When a contactor opens under load, an arc burns at each contact. Stacks of these pieces pull it in, split it and cool it.

- Each slides into a pair of slots in a moulded chute. The slots are 21.2 mm apart at their floors and 1.4 mm high; the chute between them is 18.6 mm wide.
- Depth from the front edge to a baffle behind: 21.1 mm.
- Five to a chute, at 3 mm pitch.
- The moving contact's horn, 9 mm wide, travels through the stack on the centre line and reaches 6.8 mm in from the front edge. Keep at least 2 mm clear of it.
- It must attract the arc magnetically and survive brief melting at its edge.
- Thirty in each contactor, 900,000 a year in all. Price per piece matters most.

Steel attracts the arc, and at 900,000 a year a blanked sheet part is the cheapest form. I take DC01, 1.2 mm thick, which slides freely in the 1.4 mm slots and leaves 1.8 mm of air between plates.

The plate is 21 x 21 mm. Its edges sit 1.2 mm deep in the slots and it fills the depth up to the baffle, so it can't shift.

The notch does the work. It is 14 mm wide and straight for 8 mm, which leaves 2.5 mm on each side of the horn. From there it narrows to a throat 11.8 mm deep. If it were straight for only 7.5 mm, it would narrow too soon: the corners of the horn's end would pass 1.94 mm from the slanting edges, 0.06 mm less than the 2 mm required. With 8 mm they pass at 2.28 mm. The steel on both sides draws the arc toward the throat, and 9 mm of solid plate behind it takes up the heat. The legs beside the notch are 3.5 mm wide, nearly three thicknesses, so they blank without twisting.

Rounded corners spare the die and help the plate into its slots. Tumbling and zinc plating finish it.

CAD program (OpenSCAD, mm):

```openscad
// Arc plate.

$fn = 96;

arc_plate = [21, 21];
arc_t = 1.2;
arc_notch = [14, 8];  // width, straight depth: keeps the slanting edges 2 mm clear of the horn
arc_throat = 12;

function unit(v) = v / norm(v);

// The arc that rounds corner p between its neighbours a and b.
function corner_arc(a, p, b, radius) =
    let (
        u = unit(a - p),
        v = unit(b - p),
        half_angle = acos(u * v) / 2,
        centre = p + unit(u + v) * radius / sin(half_angle),
        reach = radius / tan(half_angle),
        from = p + u * reach - centre,
        to = p + v * reach - centre,
        start = atan2(from.y, from.x),
        turn = atan2(from.x * to.y - from.y * to.x, from * to),
        steps = ceil(abs(turn) * $fn / 360)
    )
    [for (i = [0:steps])
        centre + radius * [cos(start + turn * i / steps), sin(start + turn * i / steps)]];

// A stamped outline from corners [x, y, radius].
module blank(corners, thickness) {
    n = len(corners);
    points = [for (c = corners) [c.x, c.y]];
    linear_extrude(thickness)
        polygon([for (i = [0:n - 1])
            each corner_arc(points[(i + n - 1) % n], points[i], points[(i + 1) % n], corners[i][2])]);
}

// A whole outline from its right half; a third number is a corner's radius.
function mirrored(half) = concat(
    half,
    [for (i = [len(half) - 1:-1:0]) if (half[i].x != 0) [-half[i].x, half[i].y, half[i][2]]]
);

arc_outline = mirrored([
    [0, arc_throat, 1.5],
    [arc_notch.x / 2, arc_notch.y, 1],
    [arc_notch.x / 2, 0, 0.6],
    [arc_plate.x / 2, 0, 0.6],
    [arc_plate.x / 2, arc_plate.y, 0.6]
]);

blank(arc_outline, arc_t);
```
